The front cover of a swing actuator turns with the shaft and hides the stop clamps, yet must let the user reach them. It also serves as a handwheel when the air is off. Distances run forward from the chamber's middle.
- Seat: a scale ring's front edge at 38.6 mm, 39.7 to 41.8 mm in radius.
- Two opposite catches on that ring: flat inner faces 38.2 mm from the axis, rear faces at 29 mm, reached through notches 10.6 mm wide that start 35.4 mm from the axis.
- Shaft end: 15 mm in diameter, ending at 44.5 mm.
- Two cams, one each side, slide from 44° to 136° from the first catch. Their arms, 20.5° to each side, pass outward up to 42.3 mm. Inside, the clamps reach 45.5 mm.
- Clamp screws at 29.3 mm radius take a 4 mm hexagon key.
- It comes off with a firm pull, without tools.
- 20,000 a year.

Light duty and snap fits point to ABS, injection moulded, with a 2.1 mm skirt and a 2.4 mm roof.

Two curved windows, 7.6 mm wide, follow the screws' circle over 96°, so the key reaches each screw anywhere in its 92° of travel. Two slits in the skirt, up to 43 mm, let the cams' arms out with 0.7 mm to spare.

The cap is held by two legs 1.5 mm thick. Their barbs hook about 0.8 mm behind the catches. Bending a leg that far over some 11 mm strains it by 1.5 x 1.5 x 0.8/11.1², about 1.5%, acceptable for ABS in occasional use. The barb's holding face slopes at 30° to the pull, so that it lets go. At 60° it would not: ABS on ABS, with friction of 0.6 or more, jams from about 59°. Bending a leg by 0.8 mm takes about 11 N, and with friction of 0.6 to 0.8 the two legs together let go at some 40 to 60 N, a firm pull.

A short socket of 15.3 mm bore centres the cap on the shaft. Twelve shallow recesses round the edge give the fingers a grip. The mould needs a small slide for each barb; everything else draws straight.

The model, in CadQuery:

```python
"""Cap."""

import math
import cadquery as cq

DRAFT = 1
FINE_DRAFT = 0.6  # on faces that seal or fit as they leave the tool
CLIP_D = 15
DISC_Z = 35
DISC_T = 4
DISC_TOP = DISC_Z + DISC_T
CLAMP_R = 29.3
SCALE_R = 41.8
SCALE_IN = 39.7
SCALE_FRONT = 38.6
CATCH_X = 38.2
CATCH_Z = 29
SNAP_PLAY = 0.1
CAP_FRONT, CAP_SHOULDER, CAP_FLAT, CAP_WALL = 59, 55.7, 34.2, 2.4
SLIT_TOP, SLIT_ANGLE = 43, 18
WINDOW_W, WINDOW_SPAN, WINDOW_DEEP, WINDOW_WALL = 7.6, 96, 5.5, 1.4
GRIPS, GRIP_IN, GRIP_BACK, GRIP_ANGLE, GRIP_DEEP = 12, 35.5, 48, 9.3, 0.7
DIMPLE_D, DIMPLE_DEEP, PIP_D = 10.5, 0.7, 1.6
LEG_X, LEG_W, LEG_T, LEG_END, BARB, BARB_RETURN = 38, 10, 1.5, 25.5, 1, 30  # snap legs; barbs at 60 degrees would jam
SOCKET_D, SOCKET_WALL, SOCKET_END = CLIP_D + 0.3, 1.5, 41.5  # centres on the shaft


def tan(angle):
    return math.tan(math.radians(angle))


def polar(radius, angle):
    return radius * math.cos(math.radians(angle)), radius * math.sin(math.radians(angle))


def turned(points, rounds=()):
    """A body of revolution about z from its (r, z) corners; rounds are (corner's number, radius)."""
    profile = cq.Sketch().polygon([*points, points[0]])
    for corner, radius in rounds:
        nearest = cq.selectors.NearestToPointSelector((*points[corner], 0))
        profile = profile.vertices(nearest).fillet(radius).reset()
    return cq.Workplane("XZ").placeSketch(profile).revolve(360, (0, 0, 0), (0, 1, 0))


def arc_slots(width, span, front, depth):
    """Two curved slots on the clamp screws' circle, each midway between the two catches."""
    inner, outer = CLAMP_R - width / 2, CLAMP_R + width / 2
    start, end = 90 - span / 2, 90 + span / 2
    slot = (
        cq.Workplane("XY", origin=(0, 0, front))
        .moveTo(*polar(outer, start))
        .threePointArc(polar(outer, 90), polar(outer, end))
        .tangentArcPoint(polar(inner, end), relative=False)
        .threePointArc(polar(inner, 90), polar(inner, start))
        .tangentArcPoint(polar(outer, start), relative=False)
        .close()
        .extrude(-depth, taper=DRAFT)
    )
    return slot.union(slot.rotate((0, 0, 0), (0, 0, 1), 180))


def cap_skin(inset):
    """The cap's outer body, or what lies inset below its rim."""
    rim, shoulder = SCALE_R - inset, CAP_SHOULDER - inset
    return turned([(0, SCALE_FRONT), (rim, SCALE_FRONT), (rim - (shoulder - SCALE_FRONT) * tan(FINE_DRAFT), shoulder),
                   (CAP_FLAT, CAP_FRONT - inset), (0, CAP_FRONT - inset)], [(2, 2.5 - inset), (3, 4)])


def cap_slits():
    """The two gaps in the skirt that the cams reach through."""
    x, y = polar(4 * SCALE_R, SLIT_ANGLE)
    plane = cq.Workplane("XY", origin=(0, 0, SCALE_FRONT))
    core = plane.circle(SOCKET_D).extrude(SLIT_TOP - SCALE_FRONT)
    slit = (
        plane.polyline([(0, 0), (x, y), (x, 2 * y), (-x, 2 * y), (-x, y)])
        .close()
        .extrude(SLIT_TOP - SCALE_FRONT)
        .cut(core)
    )
    return slit.union(slit.rotate((0, 0, 0), (0, 0, 1), 180))


roof, hook = CAP_FRONT - CAP_WALL, CATCH_Z - SNAP_PLAY + (CATCH_X - LEG_X) / tan(BARB_RETURN)
crest = hook - BARB / tan(BARB_RETURN)

# the grips' cutter, drawn at its wide front end
grip_h = CAP_FRONT + 2 - GRIP_BACK
corners = [(x, x * tan(GRIP_ANGLE)) for x in (GRIP_IN, SCALE_R + 3)]
grip = (
    cq.Workplane("XY", origin=(0, 0, GRIP_BACK + grip_h))
    .polyline([(x, -y) for x, y in corners] + corners[::-1])
    .close()
    .offset2D(grip_h * tan(DRAFT), "intersection")
    .extrude(-grip_h, taper=DRAFT)
)
grip = (
    grip.edges()
    .filter(lambda e: abs(e.Center().y) > 1 and e.Center().x < SCALE_R and e.Center().z < CAP_FRONT)
    .fillet(1.5)
)

cap = cap_skin(0)
for i in range(GRIPS):
    cap = cap.cut(grip.rotate((0, 0, 0), (0, 0, 1), i * 360 / GRIPS))
cap = cap.union(cap_skin(GRIP_DEEP))

# the inside, less a heel for each snap leg
flare = (CAP_FRONT - DISC_TOP) * tan(FINE_DRAFT)
heel_x = LEG_X - LEG_T + CAP_WALL
heels = (
    cq.Workplane("XY", origin=(0, 0, CAP_FRONT))
    .pushPoints([(heel_x, 0), (-heel_x, 0)])
    .rect(2 * (CAP_WALL + flare), LEG_W + 2 * flare)
    .extrude(DISC_TOP - CAP_FRONT, taper=FINE_DRAFT)
)
inside = turned([(0, SCALE_FRONT), (SCALE_IN, SCALE_FRONT), (SCALE_IN - 0.3, CAP_SHOULDER - 1.8),
                 (CAP_FLAT - 0.6, roof), (0, roof)], [(2, 1)])
cap = cap.cut(inside.cut(heels)).cut(cap_slits())

# windows and their walls
cap = cap.union(arc_slots(WINDOW_W + 2 * WINDOW_WALL, WINDOW_SPAN, roof + 1, roof + 1 - CAP_FRONT + WINDOW_DEEP))
cap = cap.cut(arc_slots(WINDOW_W, WINDOW_SPAN, CAP_FRONT, WINDOW_DEEP))

# socket
lean, bore = (roof - SOCKET_END) * tan(FINE_DRAFT), SOCKET_D / 2
cap = cap.union(turned([(bore, SOCKET_END), (bore + SOCKET_WALL, SOCKET_END),
                        (bore + SOCKET_WALL + lean, roof), (bore - lean, roof)]))
cap = (
    cap.edges("%CIRCLE")
    .filter(lambda e: abs(e.Center().z - roof) < 0.01 and bore - 1 < e.radius() < SOCKET_D)
    .fillet(0.5)
)

# the legs pass the notches and hook behind the ring's catches as the skirt seats on the ring
leg = (
    cq.Workplane("XZ")
    .polyline([(LEG_X - LEG_T, DISC_TOP), (LEG_X - LEG_T + 0.2, LEG_END), (LEG_X - 0.2, LEG_END), (LEG_X + BARB, crest - 0.3),
               (LEG_X + BARB, crest), (LEG_X, hook), (LEG_X, SCALE_FRONT), (SCALE_IN + 1, SCALE_FRONT), (SCALE_IN + 1, DISC_TOP)])
    .close()
    .extrude(LEG_W / 2, both=True)
)
cap = cap.union(leg).union(leg.mirror("YZ"))

ball = (DIMPLE_D**2 / 4 + DIMPLE_DEEP**2) / (2 * DIMPLE_DEEP)
cap = cap.cut(cq.Workplane("XY", origin=(0, 0, CAP_FRONT - DIMPLE_DEEP + ball)).sphere(ball))
cap = cap.union(cq.Workplane("XY", origin=(0, 0, roof)).circle(PIP_D / 2).extrude(CAP_WALL - 0.1))

result = cap
```
